Toddlers drive this wooden toy locomotive into skirting boards, and the cowcatcher at its front hits first. Heights are from the floor.

- It mounts on the flat front end of the chassis, which is 56 mm wide and reaches from 17 to 44 mm.
- Two 6 × 25 mm dowels stand 12.5 mm out of that face, 14 mm either side of the centreline and 30.5 mm up.
- The front wheels come within 4 mm of the plane of that face, so nothing may reach behind it.
- It must clear a 10 mm door strip.
- It may reach 75 mm forward and be 100 mm wide.
- Fingers can hook under it and pull forward with 90 N.
- No sharp points or thin edges; it should still look like a pointed, barred plough.
- 5,000 a year.

A plough wants a point and the child's safety wants none, so I stop the wedge at a nose 16 mm wide. Its foot keeps a blunt lip 4 mm high, with its corners rounded by 2 mm in plan.

The piece is crosscut from beech and stands from 13 mm above the floor to deck level, 31 mm in all. It reaches 41 mm forward. The slanted face on each side of the nose is a single plane, swept back 35° and raked 30°, so a router can cut it in one tilt on an angle plate. The 30° is measured straight fore and aft; with the piece turned by the 35°, the face leans 25.3° from upright, and the plate is set to that. The slot that suggests the bars, 17 × 5 mm and 4 mm deep, is square to that face and needs no second tilt. Its ends are round, as the cutter leaves them.

The lip carries on along both sides, 3 mm proud. The dowel holes are 13.5 mm deep, which leaves 1 mm for glue. With 11.5 mm of contact each, the two dowels hold about 850 N at 2 MPa. Fingers pull at the foot, 31 mm below the top edge about which the piece tips, and the dowels sit 13.5 mm below that edge, so a pull of 90 N loads them with 90 × 31 / 13.5 = 207 N, a quarter of what they hold.

The part in FreeCAD (millimetres):

```python
"""Cowcatcher. x runs forward from the chassis's end face, z up from the piece's underside, which is COW_Z above the floor."""

import math
import FreeCAD as App
import Part
from FreeCAD import Vector

CHASSIS_H = 27
CHASSIS_Z = 17
DECK = CHASSIS_Z + CHASSIS_H
COW_Z, COW_L, LIP_T, HEEL, RAKE = 13, 41, 4, 3, 30
COW_W, LIP_W, NOSE_W, SWEEP, TOE_R = 58, 3, 16, 35, 2  # shape from above
SLOT_L, SLOT_W, SLOT_Y, SLOT_Z = 17, 5, 21, 16.5
SLOT_DEPTH = 4
COW_H = DECK - COW_Z
DOWEL_D = 6
DOWEL_L = 25
DOWEL_ROOM = 1  # for glue and air at each end
COW_DOWELS = (-14, 14)
COW_DOWEL_Z = CHASSIS_Z + CHASSIS_H / 2
HALF_HOLE = DOWEL_L / 2 + DOWEL_ROOM
SIDES = (-1, 1)


def wedge_outline():
    """The cowcatcher's strip, seen from the side."""
    top = COW_L - (COW_H - LIP_T) * math.tan(math.radians(RAKE))
    return [(0, HEEL), (HEEL, 0), (COW_L, 0), (COW_L, LIP_T), (top, COW_H), (0, COW_H)]


def toe_outline():
    """The cowcatcher's foot, seen from above."""
    half = COW_W / 2 + LIP_W
    back = COW_L - (half - NOSE_W / 2) * math.tan(math.radians(SWEEP))
    return [(0, -half), (back, -half), (COW_L, -NOSE_W / 2), (COW_L, NOSE_W / 2), (back, half), (0, half)]


def cheek(side):
    """A slanted face of the cowcatcher: its origin is the middle of the slot, and its x runs up the slope."""
    rake, sweep = math.tan(math.radians(RAKE)), math.tan(math.radians(SWEEP))
    x = COW_L - (SLOT_Z - LIP_T) * rake - (SLOT_Y - NOSE_W / 2) * sweep
    up = Vector(-rake, 0, 1)
    normal = Vector(1, side * sweep, rake)
    return App.Placement(Vector(x, side * SLOT_Y, SLOT_Z), App.Rotation(up, normal.cross(up), normal, "ZXY"))


def prism(points, direction):
    """A closed outline, extruded."""
    return Part.Face(Part.makePolygon(points + points[:1])).extrude(direction)


def slot_cutter():
    """The slot, lying along x and sunk below z = 0."""
    r = SLOT_W / 2
    h = SLOT_L / 2 - r
    outline = Part.Wire([
        Part.LineSegment(Vector(-h, -r, 0), Vector(h, -r, 0)).toShape(),
        Part.Arc(Vector(h, -r, 0), Vector(h + r, 0, 0), Vector(h, r, 0)).toShape(),
        Part.LineSegment(Vector(h, r, 0), Vector(-h, r, 0)).toShape(),
        Part.Arc(Vector(-h, r, 0), Vector(-h - r, 0, 0), Vector(-h, -r, 0)).toShape(),
    ])
    return Part.Face(outline).extrude(Vector(0, 0, -SLOT_DEPTH))


toe = prism([Vector(x, y, 0) for x, y in toe_outline()], Vector(0, 0, COW_H))
upright = [e for e in toe.Edges if abs(e.tangentAt(e.FirstParameter).z) > 0.99]
toe = toe.makeFillet(TOE_R, upright)
wedge = prism([Vector(x, -COW_W, z) for x, z in wedge_outline()], Vector(0, 2 * COW_W, 0))
cowcatcher = wedge.common(toe)

for s in SIDES:
    above_lip = Part.makeBox(COW_L, LIP_W, COW_H, Vector(0, s * (COW_W + LIP_W) / 2 - LIP_W / 2, LIP_T))
    outside = Part.makeBox(4 * COW_W, 4 * COW_W, 2 * COW_W, Vector(-2 * COW_W, -2 * COW_W, 0))
    outside.Placement = cheek(s)
    slot = slot_cutter()
    slot.Placement = cheek(s)
    cowcatcher = cowcatcher.cut(above_lip).cut(outside).cut(slot)

for y in COW_DOWELS:
    dowel_hole = Part.makeCylinder(DOWEL_D / 2, HALF_HOLE, Vector(0, y, COW_DOWEL_Z - COW_Z), Vector(1, 0, 0))
    cowcatcher = cowcatcher.cut(dowel_hole)

result = cowcatcher.removeSplitter()
Part.show(result)
```
